- Housing over the works of a piano sustain pedal; it closes the rear of the base.
- Datum: x from the heel, y from the centreline, z from the base's flat deck, which is 75 mm wide, has heel corners rounded to 5.5 mm and runs from x = 0.5 to 119.
- Four posts on the base, 12 mm high, at x = 12 and 80, y = ±23.5. 3.5 mm tapping screws rise 9 mm out of them.
- The lever's pin, 40 mm long, lies across at x = 55, z = 14.5. Nothing else stops it sliding out.
- The lever, 28 mm wide, leaves at the front; its top rises to z = 27.7.
- At rest it presses up with 58 N on a rubber block, 10 x 30 mm, at x = 100, whose top is at z = 37.
- Cable grip at the heel, on the deck: 7 mm wide, 8 mm high.
- Slide switch at x = 36: ears 15 mm apart at z = 30, slider tip at z = 39, travel 3 mm. Feet must not move it.
- 30,000 a year.

The cover has to hold many small things in place, so I mould it in ABS, with 2.5 mm walls and everything drawing straight up or down. It is 118 mm long and tapers from 74 mm wide at the deck to 44 mm on top, which gives the walls generous draft.

The roof is 39.5 mm above the deck; its inner face, at 37 mm, backs the rubber block. Four 7 mm bosses come down to the posts, with 2.9 mm holes in which the screws cut their thread. They hold the cover against the lever's 58 N.

A rib on each side wall ends 0.6 mm from the pin, so the pin needs no clip. The slider works in a recess 2 mm deep and stays 0.5 mm below the roof, where a shoe cannot push it. The lever's mouth is 32 mm wide and 29 mm high, and clears its top by 1.3 mm. A notch at the heel fits round the cable grip. Square heel corners would stand 1.5 mm out over the deck's rounded ones. So I round the cover's to 5.2 mm at the deck, which puts them 0.3 mm inside its edge, and the cavity's to 2.7 mm, which keeps the wall at 2.5 mm. The rounding runs out 15 mm above the deck, where the walls have leaned in far enough.

The part in CadQuery (millimetres):

```python
"""Pedal cover. Here z is measured from the floor, 21 mm below the base's deck."""

from math import radians, tan
import cadquery as cq

PEDAL_W = 76
PEDAL_WALL = 2.5
PEDAL_DECK = 21
COVER_L = 119
COVER_TOP = 60.5
COVER_SECTION = [(37, PEDAL_DECK), (36.8, 28.5), (33, 50.5), (22, COVER_TOP)]  # half width, z
COVER_SIDE = [(1, PEDAL_DECK), (COVER_L, PEDAL_DECK), (109, COVER_TOP), (10, COVER_TOP), (4, 50.5)]
RECESS_X = 36
RECESS = (20, 24, 2)
POLARITY_Z = 51
POLARITY_EARS = 15
PEDAL_SCREWS, POST_TOP = [(x, y) for x in (12, 80) for y in (-23.5, 23.5)], 33
LEVER_AT = (55, 0, 35.5)
AXLE_L = 40
GRIP_W = 7
GRIP_H = 8
HEEL_AT = (6, 32)  # centre of the deck's rounded heel corners, either side
HEEL_R = 5.2  # 0.3 less than the deck's


def block(x0, x1, y0, y1, z0, z1, draft=0):
    """A box that narrows by the draft from z0 toward z1."""
    lean, w, h = (z1 - z0) * tan(radians(draft)), abs(x1 - x0), abs(y1 - y0)
    return cq.Workplane("XZ", origin=((x0 + x1) / 2, (y0 + y1) / 2, z0)).wedge(
        w, z1 - z0, h, lean, lean, w - lean, h - lean, centered=(True, False, True)
    )


def posts(points, d, z0, z1, draft):
    """Round bosses or holes that narrow by the draft from z0 toward z1."""
    cone = cq.Solid.makeCone(d / 2, d / 2 - (z1 - z0) * tan(radians(draft)), z1 - z0)
    return cq.Workplane("XY", origin=(0, 0, z0)).pushPoints(points).eachpoint(lambda loc: cone.moved(loc), True)


def cover_body(wall=0):
    section = cq.Workplane("YZ").polyline(COVER_SECTION + [(-y, z) for y, z in COVER_SECTION[::-1]]).close()
    side = cq.Workplane("XZ").polyline(COVER_SIDE).close()
    if wall:
        section = section.offset2D(-wall, "intersection")
        side = side.offset2D(-wall, "intersection")
    body = section.extrude(COVER_L, both=True).intersect(side.extrude(COVER_L, both=True))
    if wall:
        corners = body.faces("<Z").vertices()
        low = corners.vertices("<X").vertices("<Y").val()
        high = corners.vertices(">X").vertices(">Y").val()
        length, width, lean = high.X - low.X, high.Y - low.Y, wall * tan(radians(1))
        skirt = (
            cq.Workplane("XY", origin=((low.X + high.X) / 2, 0, low.Z - wall))
            .rect(length + 2 * lean, width + 2 * lean)
            .workplane(offset=wall)
            .rect(length, width)
            .loft(ruled=True)
        )
        body = body.union(skirt)
    for s in (-1, 1):  # round the heel corners, to stay within the deck's
        corner = block(0, HEEL_AT[0], s * HEEL_AT[1], s * PEDAL_W / 2, PEDAL_DECK, COVER_TOP)
        round_heel = posts([(HEEL_AT[0], s * HEEL_AT[1])], 2 * (HEEL_R - wall), PEDAL_DECK, COVER_TOP, 1)
        body = body.cut(corner.cut(round_heel))
    return body


floor, ears = COVER_TOP - RECESS[2], [(RECESS_X, -POLARITY_EARS / 2), (RECESS_X, POLARITY_EARS / 2)]
x0, x1, y = RECESS_X - RECESS[0] / 2, RECESS_X + RECESS[0] / 2, RECESS[1] / 2

cavity = (
    cover_body(PEDAL_WALL)
    .cut(posts(PEDAL_SCREWS, 7, POST_TOP, COVER_TOP, -0.6))
    .cut(block(x0 - 2, x1 + 2, -y - 2, y + 2, floor - 2, COVER_TOP))
    .cut(posts(ears, 4.8, POLARITY_Z, floor, -1))
)
for s in (-1, 1):  # ribs shut the lever's pin in
    cavity = cavity.cut(
        block(LEVER_AT[0] - 0.7, LEVER_AT[0] + 0.7, s * (AXLE_L / 2 + 0.6), s * PEDAL_W / 2, LEVER_AT[2] - 4, COVER_TOP, -0.6)
    )

cover = (
    cover_body()
    .cut(cavity)
    .cut(posts(PEDAL_SCREWS, 2.9, POST_TOP, COVER_TOP - 6, 0.6))
    .cut(posts(ears, 1.8, POLARITY_Z, floor - 1, 0.6))
    .cut(block(x0, x1, -y, y, floor, COVER_TOP))
    .cut(block(RECESS_X - 2, RECESS_X + 2, -3.5, 3.5, floor - 2, floor))
    .cut(block(COVER_L - 12, COVER_L + 2, -16, 16, PEDAL_DECK, 50, 1))  # mouth for the lever
    .cut(block(0, 6, -GRIP_W / 2 - 0.1, GRIP_W / 2 + 0.1, PEDAL_DECK, PEDAL_DECK + GRIP_H, 1))
)

result = cover
```
